Both sides of a robot's forearm need closing: on the right a belt joins the wrist axis to a motor 150 mm behind it, with pulleys and end screws that rise 14.2 mm from the casting's face and belt runs about 10 mm above and below the centre line; on the left, hoses and wires rise 13.5 mm. Each face is the same, with a round end of 36 mm radius about the wrist axis, a waist 44 mm high and a rear end of 30 mm radius centred 158 mm behind, and has M3 threads on the centre line 46 and 102 mm behind the wrist axis. That makes 3,000 covers a year for classroom use.

The two faces have the same outline, and it is symmetrical about the centre line. A cover that keeps this symmetry fits either side when turned over, so one mould serves both and colleges stock one spare.

The right side sets the depth. At 18 mm with a 2 mm wall there are 16 mm inside, just under 2 mm over the pulleys' end screws. I keep it this low because the wrist end of the arm works in tight places.

Two screws on the centre line hold it. Their wells are about 10 mm across outside, so they pass between the two runs of the belt. Each has a 2.5 mm floor that rests on the casting. The material is white PC-ABS, with 3° of draft on flanks that roll over into the top.

CAD program (build123d, mm):

```python
"""Forearm cover. X runs forward along the centre line, with the wrist axis at x = 280; the rim lies on the casting's face at z = 0, and Z points outward."""

import math
from functools import cache
from build123d import *

FRONT = (1, 0, 0)
LEFT = (0, 1, 0)
UP = (0, 0, 1)
FOREARM_LENGTH = 280
CLEARANCE = {3: 3.4, 4: 4.5, 5: 5.5}
DRAFT = 1.5
SLOPE = math.tan(math.radians(DRAFT))
COVER_DRAFT = 3
WELL, WELL_WALL, WELL_FLOOR = 6.6, 1.6, 2.5
COVER_CORNER, WELL_ROOT = 1.5, 0.6  # radii for covers with a flat foot; this one has none, so neither is used
FOREARM_SIDE = [(FOREARM_LENGTH, 0, 36), (196, 222, -200), (122, 0, 30), (196, -222, -200)]
FOREARM_COVER_SCREWS = [(178, 0), (234, 0)]
FOREARM_COVER_DEPTH, FOREARM_COVER_LEAN, SMALL_COVER_WALL = 18, [(0, 0), (3, 0), (11, 0), (3, 0)], 2


def frame(at, way):
    """A plane through a point whose normal is the given way."""
    return Plane(origin=at, x_dir=LEFT if way[0] else FRONT, z_dir=way)


def outline(circles, inset=0.0, plane=Plane.XY):
    """The face inside arcs and tangents that run anticlockwise round the circles."""
    normals = [math.atan2(b[1] - a[1], b[0] - a[0]) - math.acos((a[2] - b[2]) / math.dist(a[:2], b[:2])) for a, b in zip(circles, circles[1:] + circles[:1])]

    def on(circle, angle):
        return plane.from_local_coords((circle[0] + (circle[2] - inset) * math.cos(angle), circle[1] + (circle[2] - inset) * math.sin(angle)))

    edges = []
    for k, circle in enumerate(circles):
        start, end = normals[k - 1], normals[k]
        sweep = (end - start) % math.tau - (math.tau if circle[2] < 0 else 0)
        edges.append(Edge.make_three_point_arc(on(circle, start), on(circle, start + sweep / 2), on(circle, end)))
        edges.append(Edge.make_line(on(circle, end), on(circles[(k + 1) % len(circles)], end)))
    return Face(Wire(edges))


def lofted(faces):
    return Solid.make_loft([f.outer_wire() for f in faces], ruled=len(faces) == 2)


def boss(at, way, diameter, length, slope=SLOPE):
    """A round boss that narrows by its draft along the way."""
    if not slope:
        return Solid.make_cylinder(diameter / 2, length, frame(at, way))
    return Solid.make_cone(diameter / 2, diameter / 2 - slope * length, length, frame(at, way))


def dome(circles, depth, rounding, wall=0.0, lean=None):
    """A cover's skin on z = 0, or with a wall the room under it: drafted flanks that roll over into a flat top. lean: how far each circle moves on its way up."""
    faces, skirt = [], max(depth - 2 * rounding, 0)
    for degrees in (0, 14, 30, 46, 62, 76, 88):
        turn = math.radians(degrees)
        height = skirt + (depth - skirt - wall) * (math.sin(turn) / math.sin(math.radians(88))) ** 0.8
        inset = wall + (rounding - wall) * (1 - math.cos(turn) ** 0.8) + height * math.tan(math.radians(COVER_DRAFT))
        share = (height / (depth - wall)) ** 2
        moved = [(x + dx * share, y + dy * share, r) for (x, y, r), (dx, dy) in zip(circles, lean or [(0, 0)] * len(circles))]
        faces.append(outline(moved, inset, Plane.XY.offset(height)))
    return lofted(faces).fuse(lofted([outline(circles, wall), faces[0]])) if skirt else lofted(faces)


def foot_corner(form):
    """The edges in which a cover's flat foot meets its flanks and its top."""
    return [edge for edge in form.faces().sort_by(Axis.Y)[0].edges() if edge.center().Z > 1]


def cover_forms(circles, depth, rounding, wall, screws, lean=None, bottom=None):
    with BuildPart() as skin:
        add(dome(circles, depth, rounding, 0, lean))
        if bottom:
            split(bisect_by=Plane((0, bottom, 0), z_dir=(0, 1, -SLOPE)))
            fillet(foot_corner(skin.part), COVER_CORNER + wall)
        for x, y in screws:
            add(boss((x, y, WELL_FLOOR), UP, WELL, depth, -SLOPE / 2), mode=Mode.SUBTRACT)
            add(boss((x, y, 0), UP, CLEARANCE[3], WELL_FLOOR, 0), mode=Mode.SUBTRACT)
    with BuildPart() as room:
        add(dome(circles, depth, rounding, wall, lean))
        if bottom:
            split(bisect_by=Plane((0, bottom + wall, 0), z_dir=(0, 1, -SLOPE)))
            fillet(foot_corner(room.part), COVER_CORNER)
        for x, y in screws:
            add(boss((x, y, 0), UP, WELL + 2 * WELL_WALL, depth, -SLOPE / 2), mode=Mode.SUBTRACT)
        if bottom:
            wells = room.faces().filter_by(GeomType.CONE)
            fillet([edge for edge in (room.faces() - wells).edges() if edge in wells.edges() and edge.center().Z > 1], WELL_ROOT)
    return skin.part, room.part


@cache
def forearm_cover_forms():
    return cover_forms(FOREARM_SIDE, FOREARM_COVER_DEPTH, 10, SMALL_COVER_WALL, FOREARM_COVER_SCREWS, FOREARM_COVER_LEAN)


def shell(forms, mirrored=False):
    with BuildPart() as cover:
        add(forms[0])
        add(forms[1], mode=Mode.SUBTRACT)
        if mirrored:
            mirror(about=Plane.YZ, mode=Mode.REPLACE)
    return cover.part


@cache
def make_forearm_cover():
    return shell(forearm_cover_forms())


result = make_forearm_cover()
```
